Customers of a beginner's drone replace their own propellers, so whatever holds a propeller on its shaft must come off with bare fingers and still stay on in flight.
- Shaft end: M2 x 0.4 thread, right-handed on all four rotors. It stands 4.1 mm above the propeller's hub, and its thread starts 0.6 mm below the hub's top.
- Hub top: flat out to 5.8 mm diameter, with a 2.2 mm hole.
- A flat on the shaft drives the propeller, so no drive torque reaches this part. The flat lies 0.7 mm from the axis and runs on to the shaft's end, so it interrupts the thread over about a quarter of each turn.
- Axial load: 0.6 N of lift, plus its own clamping force on the hub and bearings.
- Speed: up to 6,600 rpm, two rotors in each direction.
- It is the highest point of the rotor and may meet a ceiling or a finger.
- 400,000 a year, plus spares.

With no drive torque to carry, the nut can be plastic. I choose PA6 because a thread cut in it grips the steel by friction, which helps on the two rotors whose direction doesn't suit a right-hand thread. The edges of the shaft's flat scrape the nylon thread each time the nut is turned, so whether it still grips after many changes of propeller is to be tested too.

It is a closed round nut, 6.7 mm tall, which gives fingers something to hold; whether they can turn so small and smooth a nut is still to be tested. The base is 5.1 mm across, so it covers the hub's 2.2 mm hole and bears on the flat around it. The top is domed, with no edge to catch.

The blank is injection moulded solid, then drilled and tapped, since an unscrewing mould for so small a thread isn't worth its cost. The thread is 4.8 mm deep and the shaft enters 4.1 mm, so the nut clamps the hub before the shaft reaches the end. About 0.8 mm of nylon closes the top over the drill's point.

CAD program (build123d, mm):

```python
"""Propeller cap."""

import math
from build123d import *

THREAD_D = 2
THREAD_PITCH = 0.4
CAP_TAP_L = 4.8
CAP_DRILL_L = 5.4
HUB_TOP_Z = 65.3
CAP_D, CAP_STEP_Z, CAP_TOP_Z = 4.9, 67.5, 72
UP = (Align.CENTER, Align.CENTER, Align.MIN)
CUT = Mode.SUBTRACT


def rod(d, z0, z1, mode=Mode.ADD):
    """A plain cylinder between two heights."""
    with Locations((0, 0, min(z0, z1))):
        Cylinder(d / 2, abs(z1 - z0), align=UP, mode=mode)


def cap_blank():
    """The cap nut as moulded, without its hole."""
    shoulder, r = CAP_TOP_Z - 1.1 * CAP_D / 2, CAP_D / 2
    with BuildPart() as p:
        with BuildSketch(Plane.XZ):
            with BuildLine():
                Polyline((0, CAP_TOP_Z), (0, HUB_TOP_Z), (r + 0.1, HUB_TOP_Z), (r + 0.07, CAP_STEP_Z), (r, CAP_STEP_Z), (r - 0.03, shoulder))
                EllipticalCenterArc((0, shoulder), r - 0.03, CAP_TOP_Z - shoulder, start_angle=0, arc_size=90)
            make_face()
        revolve(axis=Axis.Z)
    return p.part


core_r, floor_z = (THREAD_D - THREAD_PITCH) / 2, HUB_TOP_Z + CAP_DRILL_L
with BuildPart() as p:
    add(cap_blank())
    rod(THREAD_D, HUB_TOP_Z, HUB_TOP_Z + CAP_TAP_L, CUT)
    rod(2 * core_r, HUB_TOP_Z, floor_z, CUT)
    with Locations((0, 0, floor_z)):
        Cone(core_r, 0, core_r / math.tan(math.radians(59)), align=UP, mode=CUT)

result = p.part
```
